Design the driven arm of a fast picking robot: light, stiff, 600 a year. The shoulder axis is the datum; the elbow axis lies 258 mm out and parallel to it.

At the shoulder the arm bolts against a ring with a 32 mm spigot, 4 mm long, and a 6 mm dowel. It and eight M8 screws, fitted from the free side, lie on radius 25. The ring's face lies 25 mm from the arm's middle plane. At the elbow a 20 mm axle with a 50 mm long seat is pressed in. It carries two rods, each with up to 700 N and swung up to 43° sideways.

The rods fold to within 34° of the line from elbow to shoulder, but only when not swung sideways: seen along the elbow axis, they stay at least 47° from it at a swing of 20°, and 90° at 43°. A cross link 16 mm thick joins them 40 mm from the elbow and passes under the arm. The yokes at its ends are 34 mm deep, square to the rods, and come under the arm too as the rods swing sideways.

For zeroing, a 13 mm gauge pin must pass through the level arm 77 mm out and 25.5 mm up.

Two rods at 700 N load the shoulder with 1,400 × 0.258 = 361 N m. The arm is milled from 6061 plate, which is light and needs no dies.

A straight arm would hit the cross link. With a hub of 39 mm radius and a tip of 13 mm radius, its lower edge would pass about 6 mm from the link's centre, and the link needs 8, its yokes more. So the arm bends upward, with a knee about 53 mm above the line of centres. Near the elbow its lower edge then slopes 22° to that line and passes 40 × sin 56° − 13 = 20 mm from the link's centre, where the yokes need 17 × cos 56° + 8 × sin 56° = 16. Rods swung sideways fold less, which leaves more.

The section is a 5 mm rim, 50 mm wide, on a 10 mm web. Rods swung sideways bend both rims beside the hub with 1,400 × sin 43° × 0.213 = 203 N m, or 49 MPa. Stress gathers where the lower rim meets the hub, so the pocket has a 12 mm radius there on the ring's side.

The hub is open, 71 mm across, so that screws and washers reach a 9 mm floor. Rows of 13 mm holes lighten the web; one is reamed for the gauge pin. Pilot, dowel hole, gauge hole and elbow bore are cut in one set-up.

CAD program (CadQuery, mm):

```python
"""Upper arm. The origin lies on the shoulder's axis, in the arm's middle plane: x runs from the hub to the elbow, y up and z toward the ring."""

import math
import cadquery as cq

ARM_L = 258
CLEARANCE = {3: 3.4, 4: 4.5, 5: 5.5, 6: 6.6, 8: 9}
HUB_SCREW_R = 25
HUB_SCREWS = 8
HUB_DOWEL_D = 6
RING_SPIGOT_D = 32
RING_SPIGOT_L = 4
ARM_W, HUB_R, HUB_BORE, HUB_FLOOR_T = 50, 39, 71, 9
KNEE_TOP, KNEE_UNDER, KNEE_R, TIP_R = (203, 53), (200, 9), 20, 13
RIM, RIB, POCKET_R, POCKET_FLOOR_R = 5, (195, 203), 4.5, 3
POCKET_ROOT_R = 12  # on the ring's side, where the lower rim carries its load into the hub
WEB = (-1, 9)  # lies off centre, toward the ring
WEB_HOLE_D = 13
WEB_ROWS = (((52, 77, 103, 130, 163), 24, 3.5), ((65, 92, 119, 146, 183), 9, 8.5), ((53, 80, 107, 133, 165), -13, 14.5))  # places, first height, slope
TIP_HOLES = [(219, 21), (237, 12)]
AXLE_D = 20


def tan(degrees):
    return math.tan(math.radians(degrees))


def polar(radius, degrees):
    return radius * math.cos(math.radians(degrees)), radius * math.sin(math.radians(degrees))


def circle_of(radius, count, start=0):
    return [polar(radius, start + 360 * k / count) for k in range(count)]


WEB_HOLES = [(x, first + (x - xs[0]) * tan(slope)) for xs, first, slope in WEB_ROWS for x in xs] + TIP_HOLES
HUB_HOLES = circle_of(HUB_SCREW_R, HUB_SCREWS)
HUB_DOWEL = polar(HUB_SCREW_R, 180 + 180 / HUB_SCREWS)
HUB_FLOOR = ARM_W / 2 - HUB_FLOOR_T


def touch(centre, radius, point, side):
    """Where a line from the point touches the circle."""
    dx, dy = point[0] - centre[0], point[1] - centre[1]
    x, y = polar(radius, math.degrees(math.atan2(dy, dx) + side * math.acos(radius / math.hypot(dx, dy))))
    return centre[0] + x, centre[1] + y


def arm_outline():
    hub, tip = (0, 0), (ARM_L, 0)
    hub_top, hub_under = touch(hub, HUB_R, KNEE_TOP, 1), touch(hub, HUB_R, KNEE_UNDER, -1)
    tip_top, tip_under = touch(tip, TIP_R, KNEE_TOP, -1), touch(tip, TIP_R, KNEE_UNDER, 1)
    outline = (
        cq.Workplane("XY")
        .moveTo(*hub_under)
        .lineTo(*KNEE_UNDER)
        .lineTo(*tip_under)
        .threePointArc((ARM_L + TIP_R, 0), tip_top)
        .lineTo(*KNEE_TOP)
        .lineTo(*hub_top)
        .threePointArc((-HUB_R, 0), hub_under)
        .wire()
    )
    knees = [
        outline.vertices(cq.selectors.NearestToPointSelector((x, y, 0))).val()
        for x, y in (KNEE_UNDER, KNEE_TOP)
    ]
    return outline.val().fillet2D(KNEE_R, knees)


def arm_pockets(pod_side=False):
    """The long pocket and the one in the tip, inside the rim and either side of the knee's rib."""
    region = cq.Sketch().face(arm_outline().offset2D(-RIM)[0]).circle(HUB_R, mode="s")
    if pod_side:
        region = region.vertices("<Y").fillet(POCKET_ROOT_R).reset()
    region = (
        region.push([(ARM_L, 0)])
        .circle(TIP_R + 1, mode="s")
        .reset()
        .push([(sum(RIB) / 2, 0)])
        .rect(RIB[1] - RIB[0], ARM_L, mode="s")
        .reset()
    )
    pockets = cq.Sketch()
    for face in region:
        for inner in face.outerWire().offset2D(-POCKET_R):  # in and out again: the corners take the cutter's radius
            for wire in inner.offset2D(POCKET_R):
                pockets = pockets.face(wire)
    return pockets


side = ARM_W / 2
arm = cq.Workplane("XY").add(arm_outline()).toPending().extrude(ARM_W).translate((0, 0, -side))
arm = arm.cut(cq.Workplane("XY", origin=(0, 0, WEB[0])).placeSketch(arm_pockets()).extrude(-ARM_W))
arm = arm.cut(cq.Workplane("XY", origin=(0, 0, WEB[1])).placeSketch(arm_pockets(pod_side=True)).extrude(ARM_W))
arm = arm.faces("|Z").filter(lambda floor: abs(floor.Center().z) < side - 1).edges().fillet(POCKET_FLOOR_R)

arm = arm.cut(cq.Workplane("XY", origin=(0, 0, HUB_FLOOR)).circle(HUB_BORE / 2).extrude(-ARM_W))
pilot, floor = RING_SPIGOT_D / 2, side - RING_SPIGOT_L - 0.5
arm = arm.cut(
    cq.Workplane("XZ")
    .polyline([(0, side), (pilot + 0.5, side), (pilot, side - 0.5), (pilot, floor), (0, floor)])
    .close()
    .revolve(360, (0, 0), (0, 1))
)

arm = (
    arm.copyWorkplane(cq.Workplane("XY", origin=(0, 0, side)))
    .pushPoints(WEB_HOLES)
    .hole(WEB_HOLE_D)
    .pushPoints(HUB_HOLES)
    .hole(CLEARANCE[8])
    .pushPoints([HUB_DOWEL])
    .hole(HUB_DOWEL_D)
)
arm = (
    arm.copyWorkplane(cq.Workplane(cq.Plane((0, 0, -side), (1, 0, 0), (0, 0, -1))))
    .pushPoints([(ARM_L, 0)])
    .cskHole(AXLE_D, AXLE_D + 0.8, 90, depth=ARM_W)
)

result = arm
```
